This is the floor of a small electronics box that turns on a fixed stem on a servo motor; sizes count from the stem's axis and the floor's underside. The stem is 15.94 mm thick and 10 high, with a groove at 2.5 for a locking screw's point and a 90° stop tooth up to 15, which must limit the turn to 180°. An O-ring on the stem, 6 to 8 up, seals it in the floor's bore, and a cable comes up inside it in a 10 mm sleeve that ends at 15. The case above runs from -22 to 73 lengthwise, 29 wide in front of a step at -4.5 and 31 behind it, its rim 6.2 up, its room 24.4 wide from -19.7 to 62.7 lengthwise. It has M3 threads at -13.5 and 35.5, in bosses that end 26.6 up, the rear one with a 1.6 circuit board under it. Splashes come from all sides; 20,000 a year.

The sealing face decides where the die parts, so the A380 casting is split there, and then bored, drilled and tapped.

A 16 mm bore turns on the stem. Over it stands a tooth 90° wide, which meets the stem's own tooth after 90° each way. An M3 hole from the side, 2.5 up, takes the locking screw. The stem's O-ring slides past this hole when the box is put on, and a sharp edge in the bore could cut the ring, so the hole's edge there is rounded by 0.3 mm after tapping. The rounding ends 4.3 up, below the ring's seat at 6 to 8.

Two posts carry the closing force. The front one, 26.6 high, meets its boss directly; the rear one, 25 high, clamps the board. Sunk M3 screws run up through both, each with a small O-ring seat under its head.

A groove follows the case's rim. With the rim at 6.2 its depth is 1.15, which squeezes a 1.5 mm cord by 23 %. A lip inside the groove, 2.5 high, leads the case on.

The part in CadQuery (millimetres):

```python
"""Module base."""

import math
import cadquery as cq

CORE_DRAFT = 2
GLAND_DEPTH = 1.15
LEAD_IN = 0.5
CLEAR = {3: 3.4, 4: 4.5, 5: 5.5, 6: 6.6}
BOARD_T = 1.6
STEM_D = 16
STEM_L = 10
SET_SCREW_Z = 2.5
SET_SCREW_EDGE = 0.3  # rounds the set screw's hole where it enters the bore, after tapping
MODULE_SWIVEL, STOP_H, STOP_R, STOP_CLEAR = (-90, 90), 5, 5.3, 0.6  # a tooth on the stem meets one over the base's bore
CASE_FRONT = -22
CASE_STEP = -4.5
CASE_REAR = 65
CASE_W = 31
NOSE_W = 29
CASE_WALL = 2.3
BASE_T = 6
BASE_FLOOR = 2.5
BASE_END = 73
LIP_H = 2.5
CASE_GAP, CASE_GLAND, CASE_GLAND_W = 0.2, 0.4, 1.9  # the O-ring's middle lies that far outside the case's room
POST_X = (-13.5, 35.5)
POST_D = 6.4
POST_H = 25
SCREW_GLAND_D = 4.6
SCREW_GLAND_L = 3.4
CASE_Z = BASE_T + CASE_GAP


def tan(degrees):
    return math.tan(math.radians(degrees))


def polar(radius, degrees):
    return radius * math.cos(math.radians(degrees)), radius * math.sin(math.radians(degrees))


def rounded(width, height, radius, z, x=0):
    return cq.Sketch().rect(width, height).vertices().fillet(radius).reset().moved(cq.Location((x, 0, z)))


def loft(lower, upper):
    return cq.Workplane("XY").placeSketch(lower, upper).loft(ruled=True)


def drafted(sketch, height, draft):
    return cq.Workplane("XY").placeSketch(sketch).extrude(height, taper=draft)


def pin(diameter, length, draft=CORE_DRAFT, corner=0.8):
    """A tapered pin or boss with a rounded end, that goes up from its root at z = 0."""
    tip = diameter - 2 * length * tan(draft)
    cone = cq.Solid.makeCone(diameter / 2, tip / 2, length)
    return cq.Workplane(obj=cone).faces(">Z").edges().fillet(min(corner, tip / 4))


SUNK_HEAD = 6.72  # ISO 10642 M3


def stop_tooth(outside, root, top, middle):
    """Two such teeth fill what the module's swivel leaves of a turn."""
    half = (360 - MODULE_SWIVEL[1] + MODULE_SWIVEL[0]) / 4
    return (
        cq.Workplane("XY", origin=(0, 0, root))
        .moveTo(*polar(STOP_R, middle - half))
        .lineTo(*polar(outside / 2, middle - half))
        .threePointArc(polar(outside / 2, middle), polar(outside / 2, middle + half))
        .lineTo(*polar(STOP_R, middle + half))
        .threePointArc(polar(STOP_R, middle), polar(STOP_R, middle - half))
        .close()
        .extrude(top - root, taper=1)
    )


def case_plan(z, inset=0.0):
    """The module from above: a narrower nose in front of the step."""
    side = [
        (CASE_FRONT + inset, NOSE_W / 2 - inset),
        (CASE_STEP + inset, NOSE_W / 2 - inset),
        (CASE_STEP + 1.5 + inset, CASE_W / 2 - inset),
        (BASE_END - inset, CASE_W / 2 - inset),
    ]
    points = [(x, -y) for x, y in side] + side[::-1]
    return (
        cq.Sketch()
        .polygon(points + points[:1])
        .vertices("not(<X or >X)")
        .fillet(0.4)
        .reset()
        .vertices("<X or >X")
        .fillet(2 - inset)
        .reset()
        .moved(cq.Location((0, 0, z)))
    )


def case_room(z, inset=0.0):
    return rounded(CASE_REAR - CASE_FRONT - 2 * (CASE_WALL + inset), NOSE_W - 2 * (CASE_WALL + inset), 2, z, (CASE_FRONT + CASE_REAR) / 2)


def gland_path(z, inset=0.0):
    """The middle of the O-ring between base and case."""
    grow = CASE_GLAND - inset
    return rounded(CASE_REAR - CASE_FRONT - 2 * (CASE_WALL - grow), NOSE_W - 2 * (CASE_WALL - grow), 2 + grow, z, (CASE_FRONT + CASE_REAR) / 2)


def heel_core():
    return rounded(4, CASE_W - 6, 1.5, 0, (CASE_REAR + BASE_END) / 2 - 0.5)


STEM_BOSS_D, REAM_STOCK = 20.5, 0.3


def module_base_casting():
    floor, half = CASE_Z - GLAND_DEPTH, CASE_GLAND_W / 2
    rib_h = BASE_T + LIP_H - BASE_FLOOR
    body = loft(case_plan(0, BASE_T * tan(CORE_DRAFT)), case_plan(BASE_T))
    body = body.cut(drafted(heel_core(), BASE_T - BASE_FLOOR, CORE_DRAFT))
    # O-ring groove, the lip that leads the case on, and the tray inside it
    body = body.cut(loft(gland_path(floor, 0.05 - half), gland_path(BASE_T, -half)))
    body = body.union(loft(gland_path(floor, half - 0.1), gland_path(BASE_T + LIP_H, half + 0.1)))
    body = body.cut(loft(case_room(BASE_FLOOR, 2.2), case_room(BASE_T + LIP_H, 1.8)))
    body = body.union(drafted(rounded(10.6, 6, 0.5, BASE_FLOOR, POST_X[0]), rib_h, 1))  # ties the front post in
    body = body.union(cq.Solid.makeCone(STEM_BOSS_D / 2 + 0.5, STEM_BOSS_D / 2 + 0.1, STEM_L - BASE_FLOOR, cq.Vector(0, 0, BASE_FLOOR)))
    body = body.union(drafted(rounded(13, NOSE_W - 2 * CASE_WALL - 1.8, 0.5, BASE_FLOOR), rib_h, CORE_DRAFT))  # ties it to the lip
    # the front post meets the case's boss, the rear one clamps the board
    for x, top in zip(POST_X, (POST_H + BOARD_T, POST_H)):
        body = body.union(pin(POST_D + 1.4, top - BASE_FLOOR).translate((x, 0, BASE_FLOOR)))
    body = body.cut(cq.Solid.makeCone(STEM_D / 2 - 0.25, STEM_D / 2 - 0.7, STEM_L))
    return body.union(stop_tooth(STEM_BOSS_D + 0.2, STEM_L, STEM_L + STOP_H, 0))


def stem_bore():
    """The reamed bore with its lead-in, and the set screw's hole, its edge rounded for the O-ring that slides past."""
    top = STEM_L + STOP_CLEAR - 0.5
    screw = cq.Workplane("ZX", origin=(0, STEM_D / 2 - 1, SET_SCREW_Z)).circle(3 / 2).extrude(CASE_W / 2)
    return (
        cq.Workplane("XZ")
        .polyline([(0, -1), (STEM_D / 2 + LEAD_IN + 1, -1), (STEM_D / 2, LEAD_IN), (STEM_D / 2, top), (0, top)])
        .close()
        .revolve(360, (0, 0, 0), (0, 1, 0))
        .union(screw)
        # only the edge between the two bores is neither circle nor line
        .edges("not(%CIRCLE or %LINE)")
        .fillet(SET_SCREW_EDGE)
    )


result = (
    module_base_casting()
    .faces("<Z")
    .workplane(origin=(0, 0, 0))
    .hole(STEM_D - REAM_STOCK, STEM_L + STOP_CLEAR)
    .cut(stem_bore())
    .pushPoints([(x, 0) for x in POST_X])
    .cskHole(CLEAR[3], SUNK_HEAD, 90, POST_H + BOARD_T)
    .pushPoints([(x, 0) for x in POST_X])
    .hole(SCREW_GLAND_D, SCREW_GLAND_L)
)
```
